This housing encloses a wheel gearmotor on a field robot and joins it to the upright leg above, a 50 × 60 box tube of 6061 aluminium. Distances run inboard from the housing's outer face. The leg's middle is at 60, with its 50 mm side along the axle. The motor, 62 mm at its thickest, as far as 66, and 52 behind, lies from 4 to 168, and its plug ends at 190. A 7 mm lead passes beside the motor and up the leg; its 21 mm plug is drawn through before the motor goes in. At the outer face sits a motor plate with a pilot of 72 × 4 and six M6 screws on an 88 circle. The inner end takes an M72 × 1.5 cap, 12 long, with a 69 × 2 O-ring in a 69.8 groove; its web reaches 2 mm in. The wheel puts 1,900 N on it, 48 mm outboard of the outer face, and 80 N m of torque. It runs in mud and rain; 50 a year.

Everything that mates is round and concentric, so I turn it from thick-walled 6061-T6 tube, which also welds to the leg.

The bore is 70: beside the 52 mm motor that leaves 9 mm for the 7 mm lead. Outside it is 80, which leaves 4 mm of wall round the cap's thread. Strength is ample: 1,900 N × 83 mm to the leg's face is 158 N m, on 20,800 mm³, or 8 MPa. A length of 195 leaves 3 mm between plug and cap.

At the outer end a flange of 100 × 10 takes the six M6 threads, and a 72 mm register, 6 deep, centres the motor plate. At the inner end a plain seat of 73 × 4 lies ahead of the thread and squeezes the O-ring to 1.6 mm.

A 25 mm hole under the leg passes the lead's plug. A 4 mm hole opposite drains condensation.

The model, in CadQuery:

```python
"""Drive housing. z runs outboard from the inner end, so the outer face lies at z = 195; x points up to the leg.
HOUSING_X and DRIVE_CABLE_X are measured from the robot's middle."""

import cadquery as cq

LEG_CABLE_HOLE = 25
LEG_DRAIN = (4, 37)
HOUSING_X, HOUSING_D, HOUSING_BORE, HOUSING_L = 722, 80, 70, 195
FLANGE_D, FLANGE_T, FLANGE_PCD, FLANGE_SCREWS, REGISTER, REGISTER_L = 100, 10, 88, 6, 72, 6
DRIVE_CABLE_X = 850
END_THREAD = 72
END_NUT_L = 15
O_SEAT = (73, 4)
EDGE = 0.5  # broken edges

# half the section, as (radius, z)
section = [
    (O_SEAT[0] / 2 + EDGE, 0),
    (HOUSING_D / 2 - EDGE, 0),
    (HOUSING_D / 2, EDGE),
    (HOUSING_D / 2, HOUSING_L - FLANGE_T),
    (FLANGE_D / 2 - EDGE, HOUSING_L - FLANGE_T),
    (FLANGE_D / 2, HOUSING_L - FLANGE_T + EDGE),
    (FLANGE_D / 2, HOUSING_L - EDGE),
    (FLANGE_D / 2 - EDGE, HOUSING_L),
    (REGISTER / 2 + EDGE, HOUSING_L),
    (REGISTER / 2, HOUSING_L - EDGE),
    (REGISTER / 2, HOUSING_L - REGISTER_L),
    (HOUSING_BORE / 2 + EDGE, HOUSING_L - REGISTER_L),
    (HOUSING_BORE / 2, HOUSING_L - REGISTER_L - EDGE),
    (HOUSING_BORE / 2, END_NUT_L + EDGE),
    (HOUSING_BORE / 2 + EDGE, END_NUT_L),
    (END_THREAD / 2, END_NUT_L),
    (END_THREAD / 2, O_SEAT[1]),
    (O_SEAT[0] / 2, O_SEAT[1]),
    (O_SEAT[0] / 2, EDGE),
]

housing = (
    cq.Workplane("XZ")
    .polyline(section)
    .close()
    .revolve(360, (0, 0, 0), (0, 1, 0))
    .faces(">Z")
    .workplane(origin=(0, 0, HOUSING_L))
    .polarArray(FLANGE_PCD / 2, 0, 360, FLANGE_SCREWS)
    .hole(6, FLANGE_T + 1)  # M6
)

# cable hole towards the leg, drain hole in the wall opposite
across = cq.Workplane("YZ", origin=(0, 0, DRIVE_CABLE_X - HOUSING_X))
housing = housing.cut(across.circle(LEG_CABLE_HOLE / 2).extrude(HOUSING_D, combine=False))
housing = housing.cut(across.circle(LEG_DRAIN[0] / 2).extrude(-HOUSING_D, combine=False))

result = housing
```
